Upper fairing for the left tilting rotor of a drone, 60 a year. All in mm from the tilt axis: y aft, z up, x from the nacelle's middle.

It starts at y -48 and runs back over the wing to y 268. A lower fairing meets it at z 8. Inside are two metal side plates with outer faces at x ±35 and M3 threads at z 13.5, at y -18, 50 and 100. The gear and servo between them stay below z 32.

The motor, 60 across, points forward in cruise with its axis at z 0. It swings up through 102.5 degrees with a small hood, 62 wide, that sweeps back to y 46. The wing's leading edge is at y 125, z 8; chord 252, thickness 34.6. Cooling air comes in round the motor and must get out at the back. Keep it slim, light and smooth.

What shapes this lid is the motor swinging up through it. The top is open from the front to y = 52, and the slot is 63.4 mm wide: 0.7 mm beside the hood on each side and 6 mm behind its sweep. Ahead of that only two side cheeks remain, so they need screws near the front.

I sinter it in PA12 with a 1.2 mm wall and paint it. It prints on end. Six bosses, three a side, reach in to the plates at x = ±35, so tightening a screw doesn't pull in the thin wall. The M3 heads sit in 6.6 mm wells, though the front pair still stands about 1 mm proud.

At the front the same slot leaves more than 2 mm beside the motor in cruise, and air enters there. The rear end is left open to let it out. Where the lid passes over the wing it is cut to the wing's own section with 0.5 mm of gap, so it neither rubs the paint nor needs fitting by hand.

The part in FreeCAD (millimetres):

```python
"""Left nacelle lid."""

import math
import FreeCAD as App
import Part
from FreeCAD import Vector

SIDES = (-1, 1)
SEAM_GAP = 0.5
CLEAR = {2: 2.4, 3: 3.4, 4: 4.5, 5: 5.5}  # ISO 273 clearance holes
CHORD_Z = 347
WING_ROOT, WING_TIP = (165, 0, 285, 40), (1190, 24, 165, 20.5)
CAMBER = 0.02
TRAILING_EDGE = 1.2
NACELLE_X, PIVOT_Y, THRUST_Z = 450, -118, 339
NACELLE = ((-48, 35.5, -33.5, 36, 16, 12), (-18, 38.5, -34.5, 37, 14, 7.5), (22, 40.5, -35, 38, 13, 7), (70, 45, -35.5, 38.5, 13, 11),
           (120, 51, -31, 38.5, 14, 16), (170, 52, -23, 38, 15, 18), (220, 48, -14, 36, 14, 15), (268, 40, -7, 30, 12, 12))
NACELLE_WALL = 1.2
NACELLE_SPLIT = 8
HOOD_HALF = 31
SLOT_BACK = 52
LID_SCREWS = ((-18, 13.5), (50, 13.5), (100, 13.5))
PLATE_X = 32
PLATE_T = 3
FAIRING_SEAT = 38


def block(x, y, z):
    return Part.makeBox(x[1] - x[0], y[1] - y[0], z[1] - z[0], Vector(x[0], y[0], z[0]))


def rod(d, a, b):
    a, b = Vector(*a), Vector(*b)
    return Part.makeCylinder(d / 2, (b - a).Length, a, b - a)


def faired(rows, count):
    """Rows at even steps, on curves that pass through the given ones and never overshoot them."""
    steps = [math.hypot(b[0] - a[0], max(abs(v - u) for u, v in zip(a[1:4], b[1:4]))) for a, b in zip(rows, rows[1:])]
    rates = [[(v - u) / h for u, v in zip(a, b)] for a, b, h in zip(rows, rows[1:], steps)]
    slopes = [rates[0], *([2 * p * q / (p + q) if p * q > 0 else 0 for p, q in zip(a, b)] for a, b in zip(rates, rates[1:])), rates[-1]]
    out = []
    for i in range(count):
        s, k = i * sum(steps) / (count - 1), 0
        while k < len(steps) - 1 and s > steps[k]:
            s, k = s - steps[k], k + 1
        t, h = s / steps[k], steps[k]
        out.append(tuple((1 + 2 * t) * (1 - t) ** 2 * a + t * (1 - t) ** 2 * h * p + t * t * (3 - 2 * t) * b + t * t * (t - 1) * h * q
                         for a, b, p, q in zip(rows[k], rows[k + 1], slopes[k], slopes[k + 1])))
    return out


def foil_point(u, side, chord, thick, camber):
    """Height of a NACA four-digit section's upper (1) or lower (-1) face at the share u of its chord."""
    half = 5 * thick * (0.2969 * math.sqrt(u) - 0.126 * u - 0.3516 * u ** 2 + 0.2843 * u ** 3 - 0.1036 * u ** 4)
    line = camber * chord * (1 - ((u - 0.4) / (0.4 if u < 0.4 else 0.6)) ** 2)
    return line + side * (half + u * TRAILING_EDGE / 2)


def foil(x, lead, chord, thick, z, camber, wall=0.0):
    """A wing section across X, moved inwards by wall."""
    def spot(s):
        u = 1 - math.cos(s * math.pi / 28)
        return Vector(0, u * chord, foil_point(min(u, 1), -1 if s < 0 else 1, chord, thick, camber))

    points = []
    for k in range(-14, 15):
        along = spot(min(k + 0.01, 14)) - spot(max(k - 0.01, -14))
        along.normalize()
        p = spot(k) + Vector(0, along.z, -along.y) * wall
        points.append(Vector(x, lead + p.y, z + p.z))
    curve = Part.BSplineCurve()
    curve.interpolate(Points=points, Parameters=[float(i) for i in range(29)])
    return Part.Wire([curve.toShape(), Part.makeLine(points[-1], points[0])])


def tapered(root, tip, x):
    """The row (x, leading edge, chord, thickness) at x, on the straight taper from root to tip."""
    return tuple(a + (b - a) * (x - root[0]) / (tip[0] - root[0]) for a, b in zip(root, tip))


def nacelle_section(y, half, bottom, top, above, below):
    """A rectangle across Y with rounded corners."""
    corners = ((half, bottom, below, -45), (half, top, above, 45), (-half, top, above, 135), (-half, bottom, below, 225))
    arcs = []
    for x, z, r, middle in corners:
        cx = x - math.copysign(r, x)
        cz = z + r if z == bottom else z - r
        arcs.append([Vector(cx + r * math.cos(math.radians(a)), y, cz + r * math.sin(math.radians(a)))
                     for a in (middle - 45, middle, middle + 45)])
    edges = []
    for k, arc in enumerate(arcs):
        edges.append(Part.makeLine(arcs[k - 1][2], arc[0]))
        edges.append(Part.Arc(*arc).toShape())
    return Part.Wire(edges)


def nacelle_shell():
    """The nacelle's skin with the lid's screw bosses. Cooling air leaves at the rear."""
    rows, w = faired(NACELLE, 11), NACELLE_WALL
    inner = [(y + (w if k in (0, len(rows) - 1) else 0), half - w, bottom + w, top - w, above - w, below - w)
             for k, (y, half, bottom, top, above, below) in enumerate(rows)]
    bosses = [rod(9.4, (side * (PLATE_X + PLATE_T), y, z), (side * 60, y, z)) for side in SIDES for y, z in LID_SCREWS]
    room = Part.makeLoft([nacelle_section(*row) for row in inner], True, False, False, 8).cut(bosses)
    return Part.makeLoft([nacelle_section(*row) for row in rows], True, False, False, 8).cut(room)


def fairing(zone, screws):
    wing = Part.makeLoft([foil(*tapered(WING_ROOT, WING_TIP, NACELLE_X + x), CHORD_Z, CAMBER, -SEAM_GAP) for x in (-60, 60)], True, True)
    wing.translate(Vector(-NACELLE_X, -PIVOT_Y, -THRUST_Z))
    half = nacelle_shell().common(zone).cut(wing)

    # motor and hood swing up through this
    slot = HOOD_HALF + 0.7
    opening = block((-slot, slot), (SLOT_BACK - 120, SLOT_BACK), (0, 50))
    opening = opening.makeFillet(3, [e for e in opening.Edges if e.BoundBox.ZLength > 49])
    half = half.cut(opening)

    holes = [rod(d, (side * x, y, z), (side * 70, y, z))
             for side in SIDES for y, z in screws for d, x in ((CLEAR[3], PLATE_X), (6.6, FAIRING_SEAT))]
    return half.cut(holes)


def make_right_nacelle_lid():
    return fairing(block((-2000, 2000), (-2000, 2000), (NACELLE_SPLIT + SEAM_GAP / 2, 100)), LID_SCREWS)


shape = make_right_nacelle_lid()

result = shape.mirror(Vector(0, 0, 0), Vector(1, 0, 0))
Part.show(result)
```
